- Needed: the removable bottom of a bench instrument, 500 a year, which also carries the control board.
- Datum: middle of the case, x to the right, y to the rear, heights from the pan's underside.
- Case opening: 225 wide (x) by 157 deep (y), open below.
- Four M3 case screws enter through the case's front and rear, at x ±91.5, height 5.4; they need threads here.
- Control board on four press-in standoffs (4.2 mm holes) at (20, -33), (107, -33), (20, 21), (107, 3). It covers y -38 to 26.
- Rubber feet, 12 mm across, at (±95, ±62), carry 2 kg.
- The electronics give off up to 8 W and a buzzer must be heard, so air and sound need a way out.
- Indoors, with occasional drips.

This is a tray with two flanges: 1 mm galvanised steel, laser-cut and bent twice. The zinc spares it a coating, and steel this thin still holds press-in nuts and standoffs.

- **Size:** 224 x 156.6 mm leaves 0.5 mm at each end and 0.2 mm at front and rear. The case screws can draw that small gap shut without bowing the case.
- **Flanges:** 12 mm high at front and rear only. The ends stay open, so there are no corners to close.
- **Screw holes:** 4.2 mm for clinch nuts. Their edge lies only 1.3 mm above the bend, which would pull them oval, so they are drilled after bending.
- **Vents:** ten slots of 3 x 24 mm, about 700 mm² in all, at y -64 to -40. That is just in front of the control board, so air rises past its edge and the slots don't cut into the standoffs' ground.

The model, in OpenSCAD:

```openscad
// Pan.

$fn = 96;

WIDTH = 230;
DEPTH = 160;
FOOT_H = 3;
SHELL_T = 1.5;
WALL_T = 2.5;
INSIDE_X = WIDTH / 2 - WALL_T;
CASE_SCREW_X = 91.5;
CASE_SCREW_Z = 8.4;
PAN_T = 1;
PAN_FLANGE = 12;
PAN_PLAY = 0.2;
PAN_Y = DEPTH / 2 - SHELL_T - PAN_PLAY;
VENT = [24, 3];  // for air and the buzzer
VENT_AT = [50, -52];
VENT_PITCH = 7;
VENTS = 10;
CLINCH_HOLE = 4.2;
CONTROL_POSTS = [[20, -33], [107, -33], [20, 21], [107, 3]];
eps = 0.01;

// Section across the pan, rounded at the bottom corners
module section(inset, top) {
    r = 2 * PAN_T - inset;
    y = PAN_Y - inset;
    hull() {
        for (side = [-1, 1])
            translate([side * (y - r), inset + r]) circle(r);
        translate([-y, inset + r]) square([2 * y, top - inset - r]);
    }
}

module channel() {
    rotate([90, 0, 90])
        linear_extrude(2 * (INSIDE_X - 0.5), center = true)
            difference() {
                section(0, PAN_FLANGE);
                section(PAN_T, PAN_FLANGE + eps);
            }
}

module vent() {
    hull()
        for (side = [-1, 1])
            translate([0, side * (VENT[0] - VENT[1]) / 2]) circle(d = VENT[1]);
}

difference() {
    channel();

    translate([0, 0, -eps])
        linear_extrude(PAN_T + 2 * eps) {
            for (p = CONTROL_POSTS)
                translate(p) circle(d = CLINCH_HOLE);
            translate(VENT_AT)
                for (i = [0 : VENTS - 1])
                    translate([(i - (VENTS - 1) / 2) * VENT_PITCH, 0]) vent();
        }

    for (side = [-1, 1])
        translate([side * CASE_SCREW_X, 0, CASE_SCREW_Z - FOOT_H])
            rotate([90, 0, 0])
                cylinder(h = 2 * PAN_Y + 2, d = CLINCH_HOLE, center = true);
}
```
